This is the inlet of a fan that sucks a robot onto a wall. Heights are from the wall, on the fan's axis.

1. It gathers air from a gap of 12 mm at rest and 9 mm in use, and leads it smoothly into a duct of 69 mm bore and 72 mm outside, whose lower end is at 42 mm. The fan's annulus has 3,030 mm².
2. The body plate lies from 42 to 50 mm. Its opening is 75 mm across, with four notches 9.4 mm wide reaching to 45.2 mm radius, at 45° to the driving direction.
3. The duct is aluminium and carries the fan's motor, which gives off about 250 W at full power, for up to 70 s a run. The duct's 3 mm flange lies on the plate. M3 x 8 screws come down through it on an 82 mm circle, over the notches.
4. The part is fitted from below. Outside it, other parts below the plate begin 95 mm from the axis. Inside it, the fan's spinner reaches down to 24 mm, and a finger guard is glued in from 16 to 22 mm.
5. It may have to bear the whole suction, 46 N.
6. Ambient air, 10 to 30 °C. Ten a year.

The air gap sets the width. With a rim 140 mm across outside and 132 mm inside, the 9 mm gap has π x 132 x 9 = 3,730 mm², more than the fan's annulus, so the fan is not starved.

From the rim the inside follows an arc up to a height of 24 mm, just above the finger guard. Then it runs straight on and turns through a radius of 12 mm into a bore of 69 mm, flush with the duct's. One arc all the way would meet the bore at a corner of 28°, where the air can break away just ahead of the fan, and a radius of 3 mm would take only 0.09 mm off that corner, less than a printed layer. 12 mm is 0.17 of the bore; from about 0.15 on, a rounded inlet loses little. The wall is about 2 mm thick, and up to 3.8 mm behind this radius. A thin neck rises round the duct with 0.1 mm play and centres the shroud on it.

Four lugs, 9 mm wide and as thick as the plate, fill the notches. They take threaded inserts for the flange's screws, so the suction goes straight into the duct's flange, and they can only enter in line with the notches.

It is printed in ASA. PLA is stiffer, and the air it sees is only ambient, but its neck and lugs touch the duct, and the motor's heat spreads into that when the fan stops. A run at full power gives up to 250 W x 70 s = 17.5 kJ. If half of it is still in the motor and duct, which take about 170 J/K together, they settle 51 K above the air, at 81 °C on a day of 30 °C. PLA softens at about 60 °C, 21 K too low, and should not be left in a hot car either; ASA softens at about 100 °C. It is less stiff, but the neck's section of 277 mm² bears the 46 N at only 0.17 MPa. ASA shrinks by about 0.5% as it cools, which is 0.36 mm across the neck's inside of 72.2 mm, more than its 0.2 mm of play across; so the print is scaled up by what a trial ring shrinks. It stands on its neck in the print, so supports mark only the outside and the 1.6 mm ledge under the duct's end, and the air side stays smooth. The ledge must be cleaned flat, as it clears the duct by only 0.2 mm.

CAD program (build123d, mm):

```python
"""Shroud. Printed in ASA, as its neck and lugs touch the fan's warm duct."""

import math
from build123d import *

PLATE_Z, PLATE_T = 42, 8
DECK = PLATE_Z + PLATE_T
ROUTED_R = 2.2                              # the lugs' outer corners, as in the plate's notches
DUCT_D = 72
DUCT_BORE = 69
FLANGE_PCD = 82
SHROUD_D, SHROUD_DEPTH, SHROUD_NECK_D, SHROUD_BELLY, SHROUD_WALL = 140, 30, 74.6, (50.3, 24.3), 2
THROAT_R = 12                               # leads the air into the duct's bore without a corner
LUG_W, LUG_R = 9, 45
SINK_D, SINK_H = 6.72, 1.86                 # ISO 10642 M3
CUT = Mode.SUBTRACT


def polar(diameter, count, start=0):
    return [(diameter / 2 * math.cos(a), diameter / 2 * math.sin(a)) for a in (math.radians(start + 360 * k / count) for k in range(count))]


def holes(places, d, depth, sunk=False):
    """Holes down from each place's face, countersunk for M3 if sunk."""
    with Locations(*places):
        Cylinder(d / 2, depth, align=(Align.CENTER, Align.CENTER, Align.MAX), mode=CUT)
        if sunk:
            Cone(SINK_D / 2 - SINK_H, SINK_D / 2, SINK_H, align=(Align.CENTER, Align.CENTER, Align.MAX), mode=CUT)


SHROUD_SEATS = [Pos(x, y, DECK) for x, y in polar(FLANGE_PCD, 4, 45)]


def bell(drop=0.0):
    """Three points of an arc from the shroud's rim to its throat; the inside follows its lower half."""
    belly = SHROUD_WALL * math.sqrt(0.5)
    return [(r, z - drop) for r, z in ((SHROUD_D / 2 - 2 * SHROUD_WALL, PLATE_Z - SHROUD_DEPTH), (SHROUD_BELLY[0] - belly, SHROUD_BELLY[1] - belly), (DUCT_BORE / 2, PLATE_Z - 1))]


rim, neck, bore, sleeve = PLATE_Z - SHROUD_DEPTH, SHROUD_NECK_D / 2, DUCT_BORE / 2, DUCT_D / 2 + 0.1
with BuildPart() as shroud:
    with BuildSketch(Plane.XZ):
        with BuildLine():
            Polyline((bore, PLATE_Z - 0.2), (sleeve, PLATE_Z - 0.2), (sleeve, DECK), (neck, DECK), (neck, PLATE_Z - 1))
            ThreePointArc((neck, PLATE_Z - 1), SHROUD_BELLY, (SHROUD_D / 2, rim + 0.6))
            Polyline((SHROUD_D / 2, rim + 0.6), (SHROUD_D / 2, rim), (SHROUD_D / 2 - 2 * SHROUD_WALL, rim))
            arc = ThreePointArc(*bell(), mode=Mode.PRIVATE)
            end, way = arc @ 0.5, arc % 0.5
            ThreePointArc(arc @ 0, arc @ 0.25, end)
            # from above the finger guard straight on, then round into the bore
            FilletPolyline(end, end + way * ((bore - end.X) / way.X), (bore, PLATE_Z - 0.2), radius=THROAT_R)
        make_face()
    revolve(axis=Axis.Z)
    with BuildSketch(Plane.XY.offset(PLATE_Z)):      # lugs
        with PolarLocations(0, 2, 45, 180):
            RectangleRounded(2 * LUG_R, LUG_W, ROUTED_R)
        Circle(neck - 0.5, mode=CUT)
    extrude(amount=PLATE_T)
    holes(SHROUD_SEATS, 4, 6.4)

result = shroud.part
```
